Needed: a holder that keeps a robot's battery down on its seat and stops it from moving sideways. Fitters take it off with a hex key whenever the battery comes out.

Datum: middle of the fixing line, level with the battery's underside; x across, y lengthwise, z up.

1. Battery: 166 mm in x, 171 mm high, 7.5 kg.
2. M6 screws at x ±102, y 0; the seats there are level with z 0.
3. A foam pad, 6 mm thick when free, goes between holder and battery and should be squeezed to 4 mm.
4. Two carrying handles leave the battery's top free from y -26 to y 42.
5. Hold 75 N upward, the battery's own weight, if the robot is tipped or knocked.
6. Sideways play under 1 mm each way.

Yearly need: ten.

A hoop over the battery does both jobs with two screws. It is flat 5052 aluminium bar, 40 x 2 mm, with four bends and two 6.6 mm holes.

The legs' inner faces are 167 mm apart, which leaves 0.5 mm beside the battery on each side. The top's underside is at z 175, so the foam closes to 4 mm when the feet are screwed home, and its spring takes up differences in battery height.

At 40 mm wide the bar lies between the handles with at least 6 mm to spare. Taken as a simply supported beam, the top sees 75 N x 167 mm / 8 = 1.6 N m. Over a section modulus of 26.7 mm³ that is 59 MPa, well inside what this alloy bears.

The bends have a 4 mm inside radius, twice the thickness. The feet run out to x ±114, past the screw heads.

The model, in FreeCAD:

```python
"""Battery strap."""

import FreeCAD as App
import Part
from FreeCAD import Vector

ALU_T = 2
CLEAR = {3: 3.4, 4: 4.5, 5: 5.5, 6: 6.6, 8: 9}  # ISO 273 medium
BATTERY = (166, 197, 171)
STRAP_W = 40
STRAP_R = 4
STRAP_SCREW_X = 102
PAD_ROOM = 4


def mirrored(half):
    """A whole outline from its right half."""
    return half + [(-x, y) for x, y in half[::-1] if x]


def edges_at(shape, places):
    """The edges across the strap at the given (x, z) places."""
    centres = [Vector(x, 0, z) for x, z in places]
    return [e for e in shape.Edges if any(e.CenterOfMass.distanceToPoint(c) < 1e-3 for c in centres)]


STRAP_SCREWS = [(s * STRAP_SCREW_X, 0) for s in (1, -1)]
STRAP_END = STRAP_SCREW_X + 12
INNER_X = BATTERY[0] / 2 + 0.5
INNER_Z = BATTERY[2] + PAD_ROOM

# Sharp-cornered section: battery side, then outer side
inner = [(STRAP_END, 0), (INNER_X, 0), (INNER_X, INNER_Z)]
outer = [(STRAP_END, ALU_T), (INNER_X + ALU_T, ALU_T), (INNER_X + ALU_T, INNER_Z + ALU_T)]
points = [Vector(x, -STRAP_W / 2, z) for x, z in mirrored(inner) + mirrored(outer)[::-1]]
section = Part.Face(Part.makePolygon(points + points[:1]))
strap = section.extrude(Vector(0, STRAP_W, 0))

# Bends: inside radius, then outside radius
strap = strap.makeFillet(STRAP_R, edges_at(strap, mirrored([outer[1], inner[2]])))
strap = strap.makeFillet(STRAP_R + ALU_T, edges_at(strap, mirrored([inner[1], outer[2]])))

for x, y in STRAP_SCREWS:
    strap = strap.cut(Part.makeCylinder(CLEAR[6] / 2, ALU_T + 2, Vector(x, y, -1)))

result = strap
Part.show(result)
```
